Under a haptic glove's fingertip cap, this plate closes the openings through which a pressing pad is fitted, and takes the thrust of the screw that lifts the pad. From the cap's rear lower edge, x forward and y sideways from the middle, the underside is flat and 16 mm wide up to x = 27, then turns up by 51° with a 1.2 mm corner radius, and from x = 27.5 the cap's sides, 18 mm apart, each draw in by 30°; its openings reach from x = 4.4 to 27.6, and M1.6 threads wait at (2.4, 0) and (24.3, 5.7). The screw's tip bears on the plate at (24.5, 1) with about 50 N, pushing it off the cap, and the plate slides over tables and tools all day; five a glove, 250 a year.

The thrust acts 4.7 mm from the nearer fixing, so the plate bends there by 50 x 4.7 = 235 N mm. If 12 mm of a 1.2 mm plate share it, the stress is about 80 MPa. Aluminium 5052-H32 yields near 190, and it also takes a tight bend, which a harder alloy might not.

So it is sheet: laser-cut 16 mm wide to match the flat, with one bend. The inner radius of 1.2 mm fits the cap's corner, and a 3.6 mm toe lies on the slope and covers the front end of the opening, which runs just past the corner.

Both holes are 1.8 mm, countersunk to 3.4 from below, so no screw head drags on a table. They are drilled in a jig after bending, because the front countersink ends 0.4 mm from the bend, which would pull a finished hole out of shape. Black anodising hardens the surface against rubbing.

Square corners on the toe would stand up to 0.7 mm out past the narrowing cap, where they could scratch skin and catch on cloth, and corners of 1 mm radius would still stand out by 0.4 mm. So the laser rounds all four corners to 2 mm, which leaves 0.1 mm. The outer edges are broken by 0.3 mm after drilling, ahead of the anodising, and that brings the toe flush with the cap's sides.

The part in CadQuery (millimetres):

```python
"""Sole. The cap's rear lower edge, from which the brief measures, lies at x = 5, z = -13; z points up into the cap."""

import math
import cadquery as cq

CAP_REAR = 5
CAP_FRONT = 36
CAP_BOTTOM = -13
CAP_CHIN = (4, 5)
SOLE_W = 16
SOLE_T = 1.2
SOLE_TOE = 3.6
SOLE_CORNER_R = 2  # with the edges broken, keeps the toe within the cap's narrowing sides
SOLE_BREAK = 0.3  # of the outer edges, which touch skin and cloth
CHIN_ANGLE = math.degrees(math.atan2(CAP_CHIN[1], CAP_CHIN[0]))
SOLE_SCREWS = [(7.4, 0), (29.3, 5.7)]
SOLE_HEAD = 3.4

CLEAR = {1.6: 1.8, 1.7: 1.9, 2.2: 2.4}

chin = math.radians(CHIN_ANGLE)
bend_x = CAP_FRONT - CAP_CHIN[0] - SOLE_T * math.tan(chin / 2)
bend = (SOLE_T * math.sin(chin), SOLE_T * (1 - math.cos(chin)))  # along the inside; the outside has twice the radius

sole = (
    cq.Workplane("XZ")
    .moveTo(CAP_REAR, CAP_BOTTOM - SOLE_T)
    .lineTo(bend_x, CAP_BOTTOM - SOLE_T)
    .tangentArcPoint((2 * bend[0], 2 * bend[1]))
    .polarLine(SOLE_TOE, CHIN_ANGLE)
    .polarLine(SOLE_T, CHIN_ANGLE + 90)
    .polarLine(SOLE_TOE, CHIN_ANGLE + 180)
    .tangentArcPoint((-bend[0], -bend[1]))
    .lineTo(CAP_REAR, CAP_BOTTOM)
    .close()
    .extrude(SOLE_W / 2, both=True)
)

# the shortest straight edges are the four corners
sole = (
    sole.edges()
    .filter(lambda e: e.geomType() == "LINE" and abs(e.Length() - SOLE_T) < 1e-4)
    .fillet(SOLE_CORNER_R)
)

# from the lower rear edge it runs on all round the outside
sole = sole.edges("<X and <Z").chamfer(SOLE_BREAK)

# the screws go in from below, where the workplane's y is reversed
underside = cq.Plane(origin=(0, 0, CAP_BOTTOM - SOLE_T), xDir=(1, 0, 0), normal=(0, 0, -1))
result = (
    cq.Workplane(underside)
    .add(sole.val())
    .pushPoints([(x, -y) for x, y in SOLE_SCREWS])
    .cskHole(CLEAR[1.6], SOLE_HEAD, 90, depth=SOLE_T + 1)
)
```
